Job: the rotating housing of a drone motor. It holds the magnets round the stator, closes the cooling fan from above and drives the propeller. Depths are from its top face, on which the propeller's seat lies.

- Seat: a spigot of 17.03 mm, pressed in, and four M3 screws on a 24 circle that end 4.5 deep.
- Fan: 79.9 across, 8.5 high, upper edge rounded to 7.5, lower face at 13.5; its vanes' backs are bonded in.
- Magnet ring: outside 82, from 18 to 40 deep, bonded.
- Fixed base: 86 across, top at 47. The fan's air leaves just above it.

Peak torque is 4.3 N m, top speed 3,900 rpm. The magnets must run true to the spigot. Four per craft make 1,200 a year.

Running true decides the process: I turn the bell from 6061-T6 bar, with outside, magnet seat and centre bore cut in one chucking.

The crown is 5 mm thick in the middle, where it takes the spigot and the M3 threads. At the peak each screw carries 4.3 / (4 x 0.012) = 90 N. Outside a diameter of 60 mm the crown is 3 mm thick, like the wall above the magnets.

The magnet seat is bored to 82.06 mm, which leaves 0.03 mm all round for adhesive, and ends in a shoulder at 40 - 22 = 18 mm that sets the ring's height. The wall beside the ring is 2 mm.

The outside is 86 mm, flush with the base. The rim stops at 44.5 mm and leaves a gap of 2.5 mm for the air. Radii of 11 mm outside and 7.5 mm inside keep the corner close to 3 mm thick.

The model, in CadQuery:

```python
"""Motor bell. z points up along its axis; the top face, from which depths are measured, is at z = 80."""

import cadquery as cq

MOTOR_D, BELL_FROM, BELL_TOP, BELL_R, BELL_DISC, BELL_CROWN, BELL_STEP = 86, 35.5, 80, 11, 5, 56, 2
BELL_WALL, BELL_INNER_R = 3, 7.5
STATOR_Z = 41
STATOR_H = 20
MAGNET_D = 82
MAGNET_H = 22
SEAT_SPIGOT = 17
PROP_BOLTS = 24

r, seat, under = MOTOR_D / 2, STATOR_Z + (STATOR_H + MAGNET_H) / 2, BELL_TOP - BELL_DISC
shoulder = BELL_TOP - BELL_STEP

bell = (
    cq.Workplane("XZ")
    .moveTo(r, BELL_FROM)
    .lineTo(r, shoulder - BELL_R)
    .tangentArcPoint((r - BELL_R, shoulder), relative=False)
    .lineTo(BELL_CROWN / 2 + BELL_STEP, shoulder)
    .lineTo(BELL_CROWN / 2, BELL_TOP)
    .lineTo(SEAT_SPIGOT / 2 + 0.4, BELL_TOP)
    .lineTo(SEAT_SPIGOT / 2, BELL_TOP - 0.4)
    .lineTo(SEAT_SPIGOT / 2, under)
    .lineTo(r - BELL_WALL - BELL_INNER_R, under)
    .tangentArcPoint((r - BELL_WALL, under - BELL_INNER_R), relative=False)
    .lineTo(r - BELL_WALL, seat)
    .lineTo(MAGNET_D / 2 + 0.03, seat)
    .lineTo(MAGNET_D / 2 + 0.03, BELL_FROM + 0.5)
    .lineTo(MAGNET_D / 2 + 0.53, BELL_FROM)
    .close()
    .revolve(360, (0, 0, 0), (0, 1, 0))
)
bell = (
    bell.faces(">Z")
    .workplane(origin=(0, 0, BELL_TOP))
    .polarArray(PROP_BOLTS / 2, 45, 360, 4)
    .hole(3)  # M3
)

result = bell
```
